We need a plate that closes the front of a drive tray against radio interference but lets cooling air through, 0.9 l/s.

It is clamped between a plastic front (ahead of y = 0) and a steel pan behind. x is from the centreline, z from the sliding plane. Five 2.2 mm screws pass at x/z ±48.4/8, ±48.4/22 and 1.4/5, and two 2 mm pegs at ±48.4/15.

Four light bars, 3.2 wide, pass at x -35.2, -28.75, -22.3 and -15.85. They lie at z 0.8 to 2.1 and start to rise gently at y = 0.2. The plastic front's underside is at z 1.5.

Three contact springs, 6 wide, clip over a 0.8 mm edge at y 2.4, z 28.5, at x -34.3, 1.4 and 37.1, and run forward. The tray below has the same springs, cresting at y -2.2, and they must find metal. The drive may begin at y 4.8. Tray width is 104. Yearly need: 100,000.

The shield has to conduct at its clamped faces, so it is bare galvanised DX51D, 0.8 mm thick, from a progressive die.

It is a Z in section. The top flange runs back to y 4.4, just ahead of the drive, and has three slots of 6.4 × 1.2 for the springs' clips. The foot runs forward to y -7 under the plastic front, so the springs of the tray below press on it at y -2.2.

The ports for the light bars cut through the bend but stop at y -1.1, which leaves the foot whole where those springs touch.

Air passes 58 holes of 4.3 mm, together 842 mm², or about 1.1 m/s. The webs between them are about 1.3 wide, more than the sheet's thickness.

One peg has a round 2.2 hole. The other has a slot 0.5 longer, so that the pegs' spacing cannot jam the assembly.

The part in FreeCAD (millimetres):

```python
"""Shield."""

import FreeCAD as App
import Part
from FreeCAD import Vector

HALF_W = 52
HALF_H = 13.5
MID = 15
TOP = MID + HALF_H
WINDOW_W = 3.9
SHEET = 0.8
BEND_R = 0.8 * SHEET
OUTER_R = BEND_R + SHEET
SCREW_X = 48.4
SCREW_Z = 7
SCREW_CLEAR = 2.7
EAR_SCREWS, SILL_SCREW = [(i * SCREW_X, MID + j * SCREW_Z) for i in (-1, 1) for j in (-1, 1)], (1.4, 5)
SCREWS = [*EAR_SCREWS, SILL_SCREW]
PEG_HOLE = 2.2
PEG_SLOT = 0.5
FOOT_Y, FLANGE_Y = -7, 4.4
SHIELD_VENT_D, PORT_Y, PORT_TOP = 4.3, -1.1, 3.4  # ports for the light pipe's bars
SHIELD_VENTS = [(5.6 * (i - 7 + row % 2 / 2), 9.6 + 4.8 * row) for row in range(4) for i in range(15 - row % 2)]
SLOT_L = 6.4
CLIP_SLOT_W = 1.2
TOP_FINGERS = [1.4 + 35.7 * i for i in (-1, 0, 1)]
TOP_FINGER_Y = 2.4
BAR_PITCH = 6.45
BARS = [-35.2 + BAR_PITCH * i for i in range(4)]

Y_AXIS = Vector(0, 1, 0)
Z_AXIS = Vector(0, 0, 1)


def line(a, b):
    """Straight edge from a to b."""
    return Part.LineSegment(a, b).toShape()


def bend(a, b, centre):
    """Quarter-circle edge from a to b."""
    middle = centre + (a + b - centre * 2).normalize() * (a - centre).Length
    return Part.Arc(a, middle, b).toShape()


def edges_along(shape, axis):
    """Straight edges parallel to the axis."""
    return [e for e in shape.Edges if isinstance(e.Curve, Part.Line) and abs(e.Curve.Direction.dot(axis)) > 0.999]


def wall_hole(x, z, diameter):
    """Cutter for a round hole through the wall."""
    return Part.makeCylinder(diameter / 2, SHEET, Vector(x, 0, z), Y_AXIS)


def screw_holes():
    """Cutters for the shield's holes, for the plastic front's screws and pegs."""
    holes = [wall_hole(x, z, SCREW_CLEAR) for x, z in SCREWS]
    holes.append(wall_hole(-SCREW_X, MID, PEG_HOLE))

    r = PEG_HOLE / 2
    left, right = SCREW_X - PEG_SLOT / 2, SCREW_X + PEG_SLOT / 2
    a, b = Vector(left, 0, MID - r), Vector(right, 0, MID - r)
    c, d = Vector(right, 0, MID + r), Vector(left, 0, MID + r)
    slot = Part.Wire([
        line(a, b),
        Part.Arc(b, Vector(right + r, 0, MID), c).toShape(),
        line(c, d),
        Part.Arc(d, Vector(left - r, 0, MID), a).toShape(),
    ])
    holes.append(Part.Face(slot).extrude(Vector(0, SHEET, 0)))
    return holes


# bent sheet: foot, wall and top flange
p = [
    Vector(-HALF_W, y, z)
    for y, z in (
        (FOOT_Y, 0),
        (SHEET - OUTER_R, 0),
        (SHEET, OUTER_R),
        (SHEET, TOP - SHEET - BEND_R),
        (SHEET + BEND_R, TOP - SHEET),
        (FLANGE_Y, TOP - SHEET),
        (FLANGE_Y, TOP),
        (OUTER_R, TOP),
        (0, TOP - OUTER_R),
        (0, SHEET + BEND_R),
        (-BEND_R, SHEET),
        (FOOT_Y, SHEET),
    )
]
foot_centre = Vector(-HALF_W, -BEND_R, OUTER_R)
flange_centre = Vector(-HALF_W, OUTER_R, TOP - OUTER_R)
profile = Part.Wire([
    line(p[0], p[1]),
    bend(p[1], p[2], foot_centre),
    line(p[2], p[3]),
    bend(p[3], p[4], flange_centre),
    line(p[4], p[5]),
    line(p[5], p[6]),
    line(p[6], p[7]),
    bend(p[7], p[8], flange_centre),
    line(p[8], p[9]),
    bend(p[9], p[10], foot_centre),
    line(p[10], p[11]),
    line(p[11], p[0]),
])
shield = Part.Face(profile).extrude(Vector(2 * HALF_W, 0, 0))
corners = [
    e
    for e in edges_along(shield, Z_AXIS)
    if e.CenterOfMass.y < FOOT_Y + 0.01 or e.CenterOfMass.y > FLANGE_Y - 0.01
]
shield = shield.makeFillet(1, corners)

vents = [wall_hole(x, z, SHIELD_VENT_D) for x, z in SHIELD_VENTS]

ports = []
for x in BARS:
    port = Part.makeBox(WINDOW_W, 2 * SHEET - PORT_Y, 2 * PORT_TOP, Vector(x - WINDOW_W / 2, PORT_Y, -PORT_TOP))
    ports.append(port.makeFillet(0.3, edges_along(port, Y_AXIS)))

finger_slots = []
for x in TOP_FINGERS:
    slot = Part.makeBox(SLOT_L, CLIP_SLOT_W, SHEET, Vector(x - SLOT_L / 2, TOP_FINGER_Y, TOP - SHEET))
    finger_slots.append(slot.makeFillet(0.2, edges_along(slot, Z_AXIS)))

result = shield.cut(vents).cut(screw_holes()).cut(ports).cut(finger_slots)
Part.show(result)
```
